- Job: one sixth of a ring that joins a robot's ABS head and chest shells to a steel deck plate.
- Datum: the plate's underside and centre. The plate is 298 mm across and 4 mm thick.
- Plate: 4.5 mm holes at radius 142, 15° either side of the segment's middle, for 4.2 mm tapping screws from above.
- Shells' inner face: radius 164.8 at 10 mm below the datum, 169.3 level with it and 190.3 at 20 mm above. They part 9.5 mm above the datum: the chest shells lie below, and the head shell is bonded above, to the front three segments only. Over the rear three lies the head's service cover, which is screwed on elsewhere and must stay free of glue.
- Chest screws, 2.9 mm tapping: they enter at radius 169, 7.6 mm below the datum, 20° either side of the middle, rising inward at 22°. Four are fitted in all: one in each segment but the middle ones at front and back.
- Load: shells of 5 kg in all, and knocks.
- All six segments are the same. 600 a year.

Six equal segments turn 100 robots into 600 pieces a year, which justifies a simple two-plate mould. ABS bonds well to the ABS shells.

A 3 mm web lies under the plate. From it a 2.9 mm collar rises 20 mm along the shells' curve, with 0.1 mm left for glue. Only its top 10 mm, at the front, is glued to the head; the rest lies behind the chest, which is screwed on and gets no glue. A skirt reaches 10 mm below the plate, also behind the chest. Two bosses, 9 mm across at the top, give the plate's screws a full 10 mm depth. Two smaller ones back the chest screws.

Skirt, bosses, bores and ends all have draft, so the piece leaves the mould straight. The chest screws slope at 22° and would need side cores, so their pilots are drilled in a jig afterwards.

Each segment spans 59.6°, and the small gaps take up tolerance round the circle.

The model, in CadQuery:

```python
"""Neck ring. A sixth of the ring under the deck. z = 0 is the head's centre, 248 above the plate's underside."""

import math
import cadquery as cq

GLUE = 0.1  # bond line under panels


def sin(angle):
    return math.sin(math.radians(angle))


def cos(angle):
    return math.cos(math.radians(angle))


def polar(r, angle, z=0):
    return (r * cos(angle), r * sin(angle), z)


HEAD_R = 300
SHELL = 3
CHEST_Z, CHEST_R, NECK_BLEND = -235, 169, 40
BLEND_Z = ((HEAD_R + NECK_BLEND) ** 2 - (CHEST_R + NECK_BLEND) ** 2 + CHEST_Z ** 2) / (2 * CHEST_Z)
BLEND_X = math.sqrt((HEAD_R + NECK_BLEND) ** 2 - BLEND_Z ** 2)
DECK_Z = -248
DECK_CIRCLE = 284
NECK_SKIRT, NECK_COLLAR, NECK_ARC = 10, 20, 59.6
NECK_SCREWS = [polar(DECK_CIRCLE / 2, angle) for angle in (-15, 15)]
SKIRT_SLOPE = 22  # where the screws of the chest sit in its flare, above the shoulders
SKIRT_ANGLES = (-20, 20)


def blend_top(inset_by):
    """The height where the neck's blend meets the head, so far under the skin."""
    return BLEND_Z * (HEAD_R - inset_by) / (HEAD_R + NECK_BLEND)


def skin(inset_by, z):
    """The point of the section through head and neck at a height, so far under the skin."""
    if z > blend_top(inset_by):
        return (math.sqrt((HEAD_R - inset_by) ** 2 - z ** 2), z)
    return (BLEND_X - math.sqrt((NECK_BLEND + inset_by) ** 2 - (z - BLEND_Z) ** 2), z)


def cones(points, bottom_radius, top_radius):
    """Cones as high as the skirt, hanging from the deck's underside."""
    cone = cq.Solid.makeCone(bottom_radius, top_radius, NECK_SKIRT)
    return (
        cq.Workplane("XY", origin=(0, 0, DECK_Z - NECK_SKIRT))
        .pushPoints([p[:2] for p in points])
        .eachpoint(lambda loc: cone.moved(loc), useLocalCoordinates=True)
    )


drilled = True

low, web, top = DECK_Z - NECK_SKIRT, DECK_Z - SHELL, DECK_Z + NECK_COLLAR
bore, skirt = DECK_CIRCLE / 2 - 6, CHEST_R - 7
outer, inner = SHELL + GLUE, 2 * SHELL
outer_z, inner_z = blend_top(outer), blend_top(inner)

segment = (
    cq.Workplane("XZ")
    .moveTo(skirt + 0.4, low)
    .lineTo(*skin(outer, low))
    .threePointArc(skin(outer, (low + outer_z) / 2), skin(outer, outer_z))
    .threePointArc(skin(outer, (outer_z + top) / 2), skin(outer, top))
    .lineTo(*skin(inner, top))
    .threePointArc(skin(inner, (top + inner_z) / 2), skin(inner, inner_z))
    .threePointArc(skin(inner, (inner_z + DECK_Z) / 2), skin(inner, DECK_Z))
    .lineTo(bore, DECK_Z)
    .lineTo(bore + 0.2, web)
    .lineTo(skirt, web)
    .close()
    .revolve(NECK_ARC, (0, 0, 0), (0, 1, 0))
    .rotate((0, 0, 0), (0, 0, 1), -NECK_ARC / 2)
)

segment = segment.union(cones(NECK_SCREWS, 4.3, 4.5)).cut(cones(NECK_SCREWS, 1.8, 1.65))

skirt_bosses = [polar(skirt - 1.3, angle) for angle in SKIRT_ANGLES]
segment = segment.union(cones(skirt_bosses, 3.8, 4)).cut(cones(skirt_bosses, 1.4, 1.25))

if drilled:
    drill = (
        cq.Workplane(cq.Plane(origin=(BLEND_X, 0, BLEND_Z), normal=(cos(SKIRT_SLOPE), 0, -sin(SKIRT_SLOPE))))
        .workplane(offset=0.1 - NECK_BLEND)
        .circle(1.15)
        .extrude(-11)
    )
    for angle in SKIRT_ANGLES:
        segment = segment.cut(drill.rotate((0, 0, 0), (0, 0, 1), angle))

for k in (1, -1):  # draft on the ends
    end = cq.Plane(origin=(0, 0, top + 5), normal=polar(1, k * (NECK_ARC / 2 - 90), 0.02))
    segment = segment.intersect(cq.Workplane(end).rect(600, 600).extrude(400))

result = segment
```
